- Mount for a prosthetic thumb on a wrist strap; 100 a year.
- Datum: the thumb's swivel axis at this part's top face. Z points away from the wrist, and the strap runs along Y.
- Strap: silicone, 21.6 mm wide and 1.8 mm thick, its middle at X = -6. It has a row of 2.6 mm holes, and a groove 9 mm wide and 0.3 mm deep along its inner face. It must be gripped without slipping, yet the mount must come off it.
- A cover, 2 mm thick, closes the strap's side on two 2 x 6 mm thread-forming screws at (-19.1, 8) and (7.1, 8). Its stud, 2.5 mm across and 1.4 mm high, stands in one of the strap's holes at (-6, 3).
- The swivel turns in an aluminium cup that is bonded in from the strap's side: 14.6 mm across with a flat at Y = -6.7, and 4.2 mm deep. Below Z = -1.6 it has a tail that reaches X = -15.
- Force through the swivel: about 75 N, square to the top face.
- Sweat, washing; near the skin.

The pad joins a metal cup to a soft strap. It has a stepped recess, a channel and blind holes, and at 100 a year a mould wouldn't pay, so I print it in PA12 powder.

A 4.4 mm wall holds the cup. The recess follows the cup's outline with 0.2 mm for glue. Its step at Z = -1.6 stops the wider foot from pulling through, and the tail keeps the cup from turning.

Two posts, 4.6 mm wide, stand either side of a 22.2 mm channel. The recess is open below to let the cup in, and narrows the front post to 2.2 mm at Y = 0. The channel is only 1.5 mm deep, so the cover squeezes the 1.8 mm strap by up to a sixth, except along its groove. The cover's stud, in one of the strap's holes, keeps it from slipping. The posts take the screws in 1.6 mm pilot holes, 4.8 mm deep, which end 1.1 mm below the top face.

The rear post stops at Y = -0.5; the front one runs on and ends in a lip that stands 2 mm further down. The body is 31.4 mm long, 19 mm wide and 5.9 mm deep without the lip.

CAD program (CadQuery, mm):

```python
"""Thumb pad. Its top face is at z = 0, under the thumb's swivel; the strap runs along Y between two posts, and the front post ends in a lip."""

import math
import cadquery as cq

GAP = 0.4
LEAD_IN = 0.3
CUP_R = 7.3
GLUE_GAP = 0.2
PAD_WALL, PAD_POST, PAD_SLOT, PAD_SLOT_X, PAD_SLOT_L = 4.4, 4.6, 1.5, -6, 22.2
PAD_TOP, PAD_FOOT, PAD_LIP, PAD_LIP_L = 8, -11, 2, 3
PAD_CLAMP_STEP = -0.5
CLAMP_SCREW_Y = 8
CLAMP_SCREW_PITCH = 26.2
CLAMP_PILOT_D = 1.6
CLAMP_PILOT_L = 4.8
THUMB_CUP_FLAT = 6.7
THUMB_CUP_TAIL = 13
THUMB_CUP_TAIL_R = 2
SPINE_ROOF = 1.6

PAD_L, PAD_DEPTH = PAD_SLOT_L + 2 * PAD_POST, PAD_WALL + PAD_SLOT


def bed():
    """What is cut from the nylon for cups that come up through it, and for their foot under its roof."""
    flat_x = math.sqrt(CUP_R**2 - THUMB_CUP_FLAT**2)
    c = (CUP_R - THUMB_CUP_TAIL_R) / THUMB_CUP_TAIL
    s = math.sqrt(1 - c**2)
    tail_x = -THUMB_CUP_TAIL - THUMB_CUP_TAIL_R * c
    tail_y = THUMB_CUP_TAIL_R * s

    cup = (
        cq.Workplane("XY", origin=(0, 0, 1))
        .moveTo(flat_x, -THUMB_CUP_FLAT)
        .threePointArc((0, CUP_R), (-flat_x, -THUMB_CUP_FLAT))
        .close()
        .offset2D(GLUE_GAP, "arc")
        .extrude(-12)
    )
    foot = (
        cq.Workplane("XY", origin=(0, 0, -SPINE_ROOF))
        .moveTo(flat_x, -THUMB_CUP_FLAT)
        .threePointArc((CUP_R, 0), (-CUP_R * c, CUP_R * s))
        .lineTo(tail_x, tail_y)
        .threePointArc((-THUMB_CUP_TAIL - THUMB_CUP_TAIL_R, 0), (tail_x, -tail_y))
        .lineTo(-CUP_R * c, -CUP_R * s)
        .tangentArcPoint((-flat_x, -THUMB_CUP_FLAT), relative=False)
        .close()
        .offset2D(GLUE_GAP, "arc")
        .extrude(-12)
    )
    return cup.union(foot)


pad = (
    cq.Workplane("XY", origin=(PAD_SLOT_X, -PAD_TOP, -PAD_DEPTH))
    .box(PAD_L, PAD_TOP - PAD_FOOT, PAD_DEPTH, centered=(True, False, False))
    .edges("|Y and >Z")
    .fillet(1.5)
)

crest = -PAD_DEPTH - PAD_LIP
lip = (
    cq.Workplane("YZ", origin=(PAD_SLOT_X + PAD_SLOT_L / 2, 0, 0))
    .polyline([
        (-PAD_TOP, -PAD_WALL),
        (-PAD_TOP, crest),
        (PAD_LIP_L - PAD_TOP, crest),
        (PAD_CLAMP_STEP - GAP, -PAD_DEPTH),
        (0, -PAD_WALL),
    ])
    .close()
    .extrude(PAD_POST)
    .edges("|X and <Z")
    .fillet(1.2)
)

# The rounding runs on from the top edges down the posts and round the lip
pad = pad.union(lip).edges("|X and >Z").fillet(0.8)

strap_slot = cq.Workplane("XY", origin=(PAD_SLOT_X, 0, -PAD_WALL - PAD_DEPTH)).box(
    PAD_SLOT_L, 40, PAD_DEPTH, centered=(True, True, False)
)
clamp_step = cq.Workplane(
    "XY", origin=(PAD_SLOT_X - PAD_L, PAD_CLAMP_STEP - 20, -PAD_WALL - PAD_DEPTH)
).box(PAD_L, 20, PAD_DEPTH, centered=False)
pad = pad.cut(strap_slot).cut(clamp_step)

clamp_plane = cq.Plane((PAD_SLOT_X, CLAMP_SCREW_Y, -PAD_DEPTH), (1, 0, 0), (0, 0, -1))
pad = (
    pad.copyWorkplane(cq.Workplane(clamp_plane))
    .rarray(CLAMP_SCREW_PITCH, 1, 2, 1)
    .cskHole(CLAMP_PILOT_D, CLAMP_PILOT_D + 2 * LEAD_IN, 90, depth=CLAMP_PILOT_L)
)

result = pad.cut(bed())
```
